The small left arm of a toy dinosaur hangs under the chest and is posed by hand. The datum is the shoulder axis; z runs outward from the toy's middle plane, in mm.

1. The chest has a C-clip that opens downward, from z 5.4 to 7.8. Its seat is 2.92 across and its mouth 2.74, and each jaw can spring by 0.13.
2. The flat underside of the chest is 2.6 above the shoulder axis.
3. The arm must hold any pose against its own weight, and must not slide out sideways.
4. A child pushes it in and pulls it off without tools, and mustn't be able to push it too far.
5. It has no drive and no other load.
6. 200,000 a year.

The clip settles the shoulder. A 3.0 mm pin springs each jaw of the 2.74 mouth by 0.13 and then sits 0.08 tight in the seat, and that friction holds the pose.

Inside the clip the pin ends in a flange 4.8 across and 1 thick, from z 4.2 to 5.2. The arm itself starts at z 8.0, so flange and arm hold the clip between them with 0.2 free on each side. The flange also limits the push: its rim is 2.4 from the axis and meets the chest after 0.2 mm, so the pin stops at its seat.

It is one ABS moulding. The tool opens across the pin, so the flange needs no slide and the pin no draft along its length. But the flat faces of the flange, the lug and the forearm lie along the tool's opening, up to 3 mm deep, and without draft they would drag in it. So each leans by 1° from the parting line, which lies level with the shoulder axis; that takes at most 0.05 mm off a face. On the lug's outer face the line drops to 1.7 below the axis, where the forearm's end is widest: with draft from the axis, the lug would catch the tool there by 0.03. This face loses up to 0.08. The lug's short step to the forearm leans by 3°. The faces beside the clip only draw back from it, so the clip keeps its play. The forearm reaches 11.5 mm from the shoulder to the claw and is 4.1 thick at the parting line, with its outer edges bevelled by 0.25 to 0.3.

The model, in FreeCAD:

```python
"""Arm left."""

import math
import FreeCAD as App
import Part
from FreeCAD import Vector

DRAFT = 1  # degrees
PLAY = 0.2  # end float and running clearance
SHOULDER_CLIP = (5.4, 7.8)
# in an outline: (x, y) is a sharp corner, (x, y, r) a rounded one
FOREARM = [(-11.5, -0.2), (-10.8, -1.1), (-9.2, 0.1), (-7.3, -2.9, 0.8), (-2.1, -3, 1), (-1, -1.7, 0.5), (-2.2, 1.1, 0.5), (-8.6, 2.1, 0.6)]
ARM_LUG = [(-2.5, -2), (-0.2, -2.1, 1), (2, 0, 1), (1.5, 1.6, 1), (-0.2, 3, 0.5), (-2.6, 0)]  # its step to the forearm leans from y = 0
ARM_SPAN = (SHOULDER_CLIP[1] + PLAY, 11, 12.5)  # inner side, lug's and forearm's outer side
ARM_PIN_D = 3
ARM_FLANGE = (4.8, 1)  # its rim stops the pin at the clip's seat


def lean(height, draft=DRAFT):
    return abs(height) * math.tan(math.radians(draft))


def outline(points, z=0, inset=0):
    """The wire at height z that lies inset inside these points, which run counterclockwise."""
    flat = [Vector(p[0], p[1], z) for p in points]
    along = [(flat[k] - flat[k - 1]).normalize() for k in range(len(flat))]
    inward = [Vector(0, 0, 1).cross(a) for a in along]
    flat = [p + (a + b) * (inset / (1 + a.dot(b))) for p, a, b in zip(flat, inward, inward[1:] + inward[:1])]
    corners = []
    for k, p in enumerate(flat):
        if len(points[k]) == 2:
            corners.append((p, None, p))
            continue
        before, after = along[k], along[(k + 1) % len(flat)]
        radius = points[k][2] - inset
        cut = radius * math.tan(before.getAngle(after) / 2)
        start = p - before * cut
        centre = start + inward[k] * radius
        middle = centre + (p - centre).normalize() * radius
        corners.append((start, middle, p + after * cut))
    edges = []
    for last, (start, middle, stop) in zip(corners[-1:] + corners[:-1], corners):
        edges.append(Part.LineSegment(last[2], start).toShape())
        if middle is not None:
            edges.append(Part.Arc(start, middle, stop).toShape())
    return Part.Wire(edges)


def prism(points, z0, z1, bevel=0):
    """An outline drawn from z0 up to z1; it may end in a bevel."""
    if not bevel:
        return Part.Face(outline(points, z0)).extrude(Vector(0, 0, z1 - z0))
    levels = [(z0, 0), (z1 - bevel, 0), (z1, bevel)]
    return Part.makeLoft([outline(points, *level) for level in levels], True, True)


def between(z0, z1, y1=0):
    """The room between two flat faces. The tool opens along Y, so each leans by the draft, both ways from the parting line.
    This lies at y = 0, and on the face at z1 it may lie at y1."""
    reach = 15
    section = [(-reach, z0 + lean(reach)), (0, z0), (reach, z0 + lean(reach)), (reach, z1 - lean(reach - y1)), (y1, z1), (-reach, z1 - lean(reach + y1))]
    wire = Part.makePolygon([Vector(-reach, y, z) for y, z in section + section[:1]])
    return Part.Face(wire).extrude(Vector(2 * reach, 0, 0))


inner, lug, outer = ARM_SPAN
neck = SHOULDER_CLIP[0] - PLAY
end = neck - ARM_FLANGE[1]
widest = FOREARM[5][1]  # level of the forearm's end, to which the parting line drops on the lug's outer face

# Each body is drawn past its flat faces, and cut to them with their draft; the pin runs 0.1 into the lug and the flange
forearm = prism(FOREARM, inner, outer + 0.05, bevel=0.35).common(between(inner + 0.4, outer))
lug_body = prism(ARM_LUG, inner - 1, lug + 1).common(between(inner, lug, widest))
pin = Part.makeCylinder(ARM_PIN_D / 2, inner - neck + 2, Vector(0, 0, neck - 1)).common(between(neck - 0.1, inner + 0.1))

rim, bevel, low = ARM_FLANGE[0] / 2, 0.25, end - 0.05
flange = Part.makeCone(rim - bevel, rim, bevel, Vector(0, 0, low))
flange = flange.fuse(Part.makeCylinder(rim, neck + 1 - low - bevel, Vector(0, 0, low + bevel)))
flange = flange.common(between(end, neck))

result = forearm.multiFuse([lug_body, pin, flange]).removeSplitter()
Part.show(result)
```
